Design the lid over a patch panel's wiring. It must come off by hand with 10 to 60 N and no tool, and lift clear at the rear first. 20,000 a year, indoors.

Coordinates in mm from the tray's middle, front face and underside:
- front lip: underside z 20.4, rear edge y 8.6, ends x ±105.5 with 4 mm corner radii
- floor top: z 1.6; behind y 80.5 the shelf reaches x ±105.5, with its top at z 4.8
- side walls: outer faces x ±103.2, from y 60 to 88.5; behind y 4 nothing else inside stands further out
- pins on the walls: 3.4 diameter, 2.4 long, at y 64.2, z 9.2
- dimples on the walls: at y 85, z 12.3, 0.8 high, 45° flanks, 1.8 across the top
- contents: up to z 19.8
- earthing springs: up to z 20.95, pressing 2 N outward on each side at y 74.6, z 18.7

For the cables, the shelf stays open above from y 77. The rack allows 22.225 of height.

With no tool allowed, the lip, pins and dimples must do the holding. I fold the cover from 0.8 mm galvanised steel: a top at z 21.9 and two flanges outside the walls, with 0.4 of clearance a side.

Each flange has a nose that starts at y 4.5 with its top at z 20.1, so it hooks under the lip's end with 0.3 for paint. Further back an open slot drops over the pin. It is 4.1 wide at the pin, leans 20° and flares toward its mouth, to suit a cover that swings down about its front edge.

The top stops at y 76.5, but each flange runs on as a tail to y 88.5. A 2.6 hole there meets the dimple's flank 0.4 deep, and the 45° slope lets a firm pull ride it off. I expect 14 N at one corner and 47 N at both; that needs testing.

A progressive die makes it, with both bends alike: closed 0.5° past square, so that the flanges press on the dimples. The program draws them square.

Paint stays off the inside of each flange around y 74.6, z 18.7, where the earthing springs need bare zinc.

The part in CadQuery (millimetres):

```python
"""Cover."""

from math import cos, radians, sin, tan
import cadquery as cq

DIMPLE_AT = (85, 12.3)
COVER_T, COVER_R, COVER_X, COVER_TOP = 0.8, 0.8, 104.4, 21.9
COVER_Y = (9.1, 76.5)  # the top starts 0.5 behind the lip
NOSE_Y, NOSE_Z, NOSE_RELIEF, FLANGE_Z = 4.5, 20.1, 1, 1.9  # each flange reaches in between lip and floor, with room for paint
LEAN, FLARE = 20, 4  # the slots lean, and open toward their mouths
TAIL_Y, TAIL_Z, TAIL_RAMP, TAIL_ROOT_R = 88.5, (6.2, 18.8), (73, 78.5), 1.4
DETENT_D = 2.6
PIN_AT = (64.2, 9.2)
PIN_D = 3.4
GUIDE_W, GUIDE_R, FLANGE_R = 4.1, 1.9, 4


def rounded(corners):
    """Sketch from corners (x, y) or (x, y, radius)."""
    points = [c[:2] for c in corners]
    shape = cq.Sketch().polygon([*points, points[0]])
    for x, y, r in (c for c in corners if len(c) == 3):
        shape = shape.reset().vertices(cq.selectors.NearestToPointSelector((x, y, 0))).fillet(r)
    return shape.reset()


def guide_edge(way, z):
    """Point at height z on the rear (way = 1) or front (-1) edge of the slot over the pin."""
    lean = radians(LEAN - way * FLARE)
    return PIN_AT[0] + way * GUIDE_W / 2 / cos(lean) + (z - PIN_AT[1]) * tan(lean), z


def guide_end(way):
    """Corner at the closed end of that slot, which sits on the pin."""
    lean, along = radians(LEAN), PIN_D / 2
    across = way * (GUIDE_W / 2 / cos(radians(FLARE)) - along * tan(radians(FLARE)))
    return PIN_AT[0] + across * cos(lean) + along * sin(lean), PIN_AT[1] - across * sin(lean) + along * cos(lean), GUIDE_R


def top_block(half_width, top, radius):
    """Block under the given height, as long as the top, with its two upper long edges rounded."""
    bottom = TAIL_Z[1] + COVER_R
    return (
        cq.Workplane("XY", origin=(0, COVER_Y[0], bottom))
        .box(2 * half_width, COVER_Y[1] - COVER_Y[0], top - bottom, centered=(True, False, False))
        .edges("|Y and >Z")
        .fillet(radius)
    )


COVER_KNEE, NOSE_ROOT = COVER_TOP - COVER_R - COVER_T, COVER_Y[0] - NOSE_RELIEF
FLANGE = [(COVER_Y[0], COVER_KNEE), *[(y, COVER_KNEE - NOSE_RELIEF, NOSE_RELIEF / 2 - 0.01) for y in (COVER_Y[0], NOSE_ROOT)],
          (NOSE_ROOT, NOSE_Z, COVER_R / 4), (NOSE_Y, NOSE_Z, COVER_R), (NOSE_Y, FLANGE_Z, FLANGE_R),
          (*guide_edge(-1, FLANGE_Z), FLANGE_R), guide_end(-1), guide_end(1), (*guide_edge(1, FLANGE_Z), COVER_R),
          (TAIL_RAMP[0], FLANGE_Z, FLANGE_R), (TAIL_RAMP[1], TAIL_Z[0], FLANGE_R / 2), (TAIL_Y, TAIL_Z[0], COVER_R), (TAIL_Y, TAIL_Z[1], COVER_R),
          (COVER_Y[1], TAIL_Z[1], TAIL_ROOT_R), (COVER_Y[1], COVER_KNEE)]

cover = top_block(COVER_X, COVER_TOP, COVER_R + COVER_T).cut(
    top_block(COVER_X - COVER_T, COVER_TOP - COVER_T, COVER_R)
)

flange = rounded(FLANGE).push([DIMPLE_AT]).circle(DETENT_D / 2, mode="s").reset()
for x in (COVER_X - COVER_T, -COVER_X):
    cover = cover.union(cq.Workplane("YZ", origin=(x, 0, 0)).placeSketch(flange).extrude(COVER_T))

result = cover
```
